Fourteen tubes stand in a stack inside a centrifuge bucket. This part holds the stack together and lifts it out. Heights are from the bucket's floor, radii from the stack's axis.
- Stack: rubber base to 29.5 mm, then five disks of 15.5 mm each. Every disk snaps on by hand and is held on its own.
- Grooves 5.3 mm wide run under the base, 3.5 mm up, and up two opposite sides. Their floors lie at radius 46 mm in the base and 45.7 mm at each disk's top.
- Over each disk's lowest 3.5 mm, lips close the groove beyond radius 49.65 mm, except for a 3.3 mm slot.
- Bucket: 103 mm bore with a 23 mm floor corner; rim at 116 mm. Fingers need a hold above it.
- Lifts 1 kg. Spins at 4,750 rpm with the floor 201.6 mm from the rotor's axis.
- -10 to 40 °C; autoclave at 121 °C.
- 4,000 a year.

A U-shaped strap under the base lifts everything from below, so the snaps never carry the stack. It is 5 mm wide and 3.5 mm thick, to lie in the grooves.

Each upright has a barb over every disk. The barb stands 0.8 mm proud and overlaps the groove's floor by 0.5 mm a side. Its upper flank rises over 3.5 mm, so a disk pushes on easily; the lower flank is steep and holds it. I estimate 4 to 8 N to push a disk on, to be tested.

The tips end at 129 mm, 13 mm above the rim. They are paddles 3 mm thick, set edgewise so that they pass the 3.3 mm slots.

At speed the uprights carry their own weight: 900 x 497² x (0.2016² - 0.0726²) / 2 = 4 MPa at the foot. The disks' grooves keep them from buckling.

PP bends for the snap and stands the autoclave. The U is moulded lying flat, so barbs and tips come out without slides.

CAD program (CadQuery, mm):

```python
"""Bail."""

import cadquery as cq

FLOOR_CORNER = 23
BORE_R = 51.5
TUBE_CONE = 22
CUSHION = 7.5
BASE_H = CUSHION + TUBE_CONE  # hard rubber, 90 Shore A, beds the tubes' whole cones
DISKS = 5
DISK_H = 15.5
BAIL_R = 49.5
BAIL_T = 3.5
BAIL_W = 5
BAIL_H = 121
BAIL_IN, BAIL_CORNER = BAIL_R - BAIL_T, FLOOR_CORNER - (BORE_R - BAIL_R)
TIP_W, TIP_T = 6.6, 3  # the tips stand edgewise, to pass between the lips of the disks' grooves
BARB = [(0, 0), (0.8, 0.6), (0.8, 1), (0, 4.5)]  # steep over the disk, gentle for the next one

back = [(BAIL_IN + 1, BAIL_H), (BAIL_R, BAIL_H - 7), (BAIL_R, 0)]  # the slope leads an upright in behind the lips
barbs = [(BAIL_IN - x, BASE_H + (i + 1) * DISK_H + z) for i in range(DISKS) for x, z in BARB]  # a barb snaps over each disk
half = [(BAIL_IN, BAIL_T), *barbs, (BAIL_IN, BAIL_H), *back]

bail = (
    cq.Workplane("XZ")
    .polyline(half + [(-x, z) for x, z in half[::-1]])
    .close()
    .extrude(BAIL_W / 2, both=True)
)
bail = bail.edges("|Y").edges("<<Z[-2]").fillet(BAIL_CORNER - BAIL_T)
bail = bail.edges("|Y").edges("<Z").fillet(BAIL_CORNER)

sections = [
    cq.Wire.makeEllipse(
        share * TIP_W / 2,
        share * TIP_T / 2,
        cq.Vector(BAIL_R + x, 0, BAIL_H + z),
        cq.Vector(0, 0, 1),
        cq.Vector(1, 0, 0),
    )
    for z, x, share in ((-8, -1.5, 0.4), (-3.5, -0.2, 0.85), (1, 0, 1), (5, 0, 0.8), (8, 0, 0.3))
]
tip = cq.Workplane(obj=cq.Solid.makeLoft(sections))

result = bail.union(tip).union(tip.rotate((0, 0, 0), (0, 0, 1), 180))
```
